Each end of travel on our gantry has buffers, and each buffer needs a stop to stand on. Measure from the bottom edge of the stop's front face, level with the top of its pad.

The buffer is 63 mm across with an M10 stud 32 mm long. Its axis lies 62 mm above the pad, and it bears on the stop's front face. The steel pad runs from 5 to 95 mm back and has two M12 threads at 20 mm either side of the middle, 36 mm back. At 100 mm back a steel ledge rises 5 mm above the pad (10 mm on some beams) and can take thrust. The next stop stands 110 mm to the side.

In a runaway the buffer pushes straight back with 25 kN. That should be rare. Quantity: 480 a year.

At 480 a year a piece sawn from rolled 100 x 100 x 20 angle beats a welded bracket: one cut, three drilled holes, two spot faces, no weld in the loaded corner. Catalogues often stop at 16 mm or less for this width, so the section may have to be ordered specially. It is 70 mm long, which leaves 40 mm to its neighbour.

The 100 mm foot just reaches the ledge, so the ledge takes the thrust and the M12 screws only hold the foot down. That holds only if the toe touches: a rolled leg may be 2 mm long or short, and the 13.5 mm holes give 0.75 mm each way. So drill them 64 mm from the toe, not 36 mm from the heel, push the foot against the ledge before tightening the screws, and shim any gap that is left.

The rolled angle's inner corner has a radius of about 12 mm, which ends 32 mm back. The screws' 24 mm washers begin 24 mm back and would ride about 3 mm up on it. So both screw holes have a 25 mm spot face, cut 0.1 mm into the top of the foot so that the washer's seat is clean all round. The buffer's stud passes through an 11 mm hole at 62 mm, with its nut behind.

I choose S355 for the bending. At the root of the upright, 25 kN x 42 mm gives 225 MPa. Across the two 13.5 mm holes only 43 mm of width is left, and 25 kN x 52 mm gives about 450 MPa, over the 345 MPa yield. The full plastic moment there, 1.48 kN m, still exceeds the 1.30 kN m applied. A full hit may therefore leave a slight set, and the stop must be checked afterwards.

The part in CadQuery (millimetres):

```python
"""Stop angle. The heel lies on the x axis; the buffer stands on the -y face."""

import cadquery as cq

CLEAR = {4: 4.5, 6: 6.6, 8: 9, 10: 11, 12: 13.5, 16: 18, 20: 22}
STOP_LEG, STOP_W, STOP_T, STOP_HOLE, STOP_SCREWS = 100, 70, 20, 62, [(-20, 36), (20, 36)]
ROOT_R = 12  # the rolled angle's inner corner
SPOT_FACE, SPOT_SINK = 25, 0.1  # across, and into the top of the foot

section = [(0, 0), (STOP_LEG, 0), (STOP_LEG, STOP_T), (STOP_T, STOP_T), (STOP_T, STOP_LEG), (0, STOP_LEG)]
angle = (
    cq.Workplane("YZ")
    .polyline(section)
    .close()
    .extrude(STOP_W / 2, both=True)
    .edges(cq.selectors.NearestToPointSelector((0, STOP_T, STOP_T)))
    .fillet(ROOT_R)
)
angle = (
    angle.copyWorkplane(cq.Workplane("XY", origin=(0, 0, STOP_T + ROOT_R)))
    .pushPoints(STOP_SCREWS)
    .cboreHole(CLEAR[12], SPOT_FACE, ROOT_R + SPOT_SINK)  # seats the washers clear of the corner's radius
)
angle = (
    angle.copyWorkplane(cq.Workplane("XZ"))
    .pushPoints([(0, STOP_HOLE)])
    .hole(CLEAR[10])
)

result = angle
```
